This lever joins the suction pipe's frame to its pivot and lift cylinder. Datum: the pivot's axis; s runs forward along the pipe, h up, x outward from the robot's middle.

- Pivot: flanged bush, 23 outside, flange 1.5. The support's face is at x 100, the pin's head at 122.5.
- Cylinder: a 14 mm wide ball at s 8, h 88, x 96, with an M10 screw, tilted 13° to follow the cylinder. Pull 1.9 kN.
- Crossbar: lies on top at h 104, M10 bolt at s 36, x 100.
- Strut: 15 x 35 on edge, butts at s 30, x 112, bringing 446 N m.
- Stop: with the pipe 40° down, a fixed pad, at x 100 to 112 and 53 to 83 behind the pivot along its face, meets the lever. Its face then slopes 25° down to the front and passes 3.5 below the axis. Moment 483 N m.

Under water; 40 a year.

Five interfaces lie at different depths, so I mill the crank from one S355 plate. Building it up from welded pieces would lose the angles.

The hub is 20 thick, which fills the space between bush flange and pin head with 0.5 mm of play each side. Its front edge is a flat for the strut's weld. Above the hub the arm drops to 13 mm, since it only carries the cylinder's 1.9 kN. At the top a pad 33 deep reaches in under the crossbar's bolt, and a 16 mm boss carries the ball's seat, milled at 13°.

Behind the pivot a heel reaches 72 mm. Its top lies flat on the pad at the lowest dip. At its root it is about 22 deep. Even if only the tip bears, with 483 N m / 70 mm = 6.9 kN, that bends it at some 145 MPa. The pad bears only on the inner 10 of the heel's 20 mm, so 6.9 kN x 5 mm = 35 N m also twists it, which adds some 18 MPa of shear.

The bush's bore is reamed and the M10 threads are cut after the frame is welded, so both cranks line up.

CAD program (build123d, mm):

```python
"""Left crank. Lies on its outer face: x is the brief's s, y its h, and z runs inward from the brief's x 122."""

import math
from build123d import *

PIVOT_Y, PIPE_Z = -265, 245
LIFT_DOWN = 40
CHEEK_SLOPE = 25
CHEEK_Z = 378  # underside, at the hull, of the sloping plate that the stop pad hangs from
WEB_X = 92
WEB_T = 8
SIDE_PLAY = 0.5  # each side of a crank, for welding and paint
PIVOT_BUSH = (23, 21.5, 30, 1.5)  # outside, length, flange, wall
CRANK_T, CRANK_HUB_T, CRANK_PAD_T, CRANK_HUB_R, CRANK_NOSE = 13, 20, 33, 22, 30
CRANK_BALL = (8, 88)  # s, height
CRANK_BOSS, BALL_SKEW = (16, 6, 2), 13  # diameter, height, ahead of the ball; its seat follows the cylinder's splay, so the rod end tilts 4 degrees at most
CROSSBAR_S, CROSSBAR_H, CROSSBAR_BOLT_X = 36, 104, 100
STOP_PAD = (12, 30)
CRANK_HEEL = (72, 13, 35)  # reach from the pivot, depth at its tip, drop of its belly: it meets the pad at the lowest dip
ROD_BALL_W = 14
CRANK_X = WEB_X + WEB_T + SIDE_PLAY + PIVOT_BUSH[3] + CRANK_HUB_T  # its outer face
BALL_X = CRANK_X - CRANK_T - CRANK_BOSS[1] - ROD_BALL_W / 2
UP = (Align.CENTER, Align.CENTER, Align.MIN)
DOWN = (Align.CENTER, Align.CENTER, Align.MAX)
CUT = Mode.SUBTRACT


def sin(angle):
    return math.sin(math.radians(angle))


def cos(angle):
    return math.cos(math.radians(angle))


def tan(angle):
    return math.tan(math.radians(angle))


def along(at, way, x=None):
    """The place at a point whose z runs along way."""
    return Plane(origin=at, z_dir=way, x_dir=x).location


def outline(corners, plane=Plane.XY):
    """A closed sketch through corners (x, y) or (x, y, radius)."""
    points, stretches = [Vector(*c[:2]) for c in corners], []
    for k, corner in enumerate(corners):
        here = points[k]
        if len(corner) < 3 or not corner[2]:
            stretches.append([here])
            continue
        back, on = (points[k - 1] - here).normalized(), (points[(k + 1) % len(points)] - here).normalized()
        half_angle, radius = back.get_angle(on) / 2, corner[2]
        reach = radius / tan(half_angle)
        stretches.append([here + back * reach, here + (back + on).normalized() * (radius / sin(half_angle) - radius), here + on * reach])
    with BuildSketch(plane) as sketch:
        with BuildLine():
            for stretch, following in zip(stretches, stretches[1:] + stretches[:1]):
                if len(stretch) == 3:
                    ThreePointArc(*stretch)
                if (following[0] - stretch[-1]).length > 1e-6:
                    Line(stretch[-1], following[0])
        make_face()
    return sketch.sketch


def spot(place, x=0, y=0, z=0):
    return tuple((place * Pos(x, y, z)).position)


STOP_DROP = STOP_PAD[0] - (CHEEK_Z - PIPE_Z) * cos(CHEEK_SLOPE) - PIVOT_Y * sin(CHEEK_SLOPE)  # of the stop pad's face under the pivot's axis, square to that face
BALL_SEAT = Pos(*CRANK_BALL, CRANK_X - BALL_X) * Rot(0, -BALL_SKEW, 0) * Pos(0, 0, -ROD_BALL_W / 2)  # on the left crank
CRANK_BOSS_AT, CRANK_BOSS_TOP = (CRANK_BALL[0] + CRANK_BOSS[2], CRANK_BALL[1]), CRANK_T + CRANK_BOSS[1] + 3

ball_s, hub = CRANK_BALL[0], CRANK_HUB_R
pad = (CROSSBAR_S - 11, CROSSBAR_S + 14, CROSSBAR_H - 20)
reach, deep, belly = CRANK_HEEL
root, toe, sole = [spot(Rot(0, 0, LIFT_DOWN - CHEEK_SLOPE), -back, -STOP_DROP - drop)[:2] for back, drop in ((reach / 2, 0), (reach, 0), (reach, deep))]
with BuildPart() as crank:
    extrude(outline([(*root, 12), (*toe, 2), (*sole, 5), (-hub, -belly, 40), (CRANK_NOSE, -hub - 5, 4), (CRANK_NOSE, hub + 20, 30), (pad[1], pad[2] - 6, 12), (pad[1], CROSSBAR_H, 3), (ball_s - 16, CROSSBAR_H, 15),
                     (ball_s - 16, hub + 30, 60), (-hub, hub / 2, 20)]), amount=CRANK_HUB_T)
    with Locations((0, hub + 2, CRANK_T)):
        Box(200, 200, CRANK_HUB_T, align=(Align.CENTER, Align.MIN, Align.MIN), mode=CUT)
    extrude(outline([(pad[0], pad[2], 3), (pad[1], pad[2], 3), (pad[1], CROSSBAR_H, 3), (pad[0], CROSSBAR_H, 3)]), amount=CRANK_PAD_T)
    with Locations(CRANK_BOSS_AT):
        Cylinder(CRANK_BOSS[0] / 2, CRANK_BOSS_TOP, align=UP)
    with Locations(BALL_SEAT):
        Cylinder(CRANK_BOSS[0] / 2 + 2, CRANK_BOSS[1], align=UP, mode=CUT)
        Cylinder(5, 2 * CRANK_HUB_T, align=DOWN, mode=CUT)  # M10
    Hole(PIVOT_BUSH[0] / 2)
    with Locations((0, 0, CRANK_HUB_T)):
        Cone(PIVOT_BUSH[0] / 2, PIVOT_BUSH[0] / 2 + 1, 1, align=DOWN, mode=CUT)
    with Locations(along((CROSSBAR_S, CROSSBAR_H, CRANK_X - CROSSBAR_BOLT_X), (0, 1, 0))):
        Cylinder(5, CROSSBAR_H - pad[2], align=DOWN, mode=CUT)  # M10

result = crank.part
```
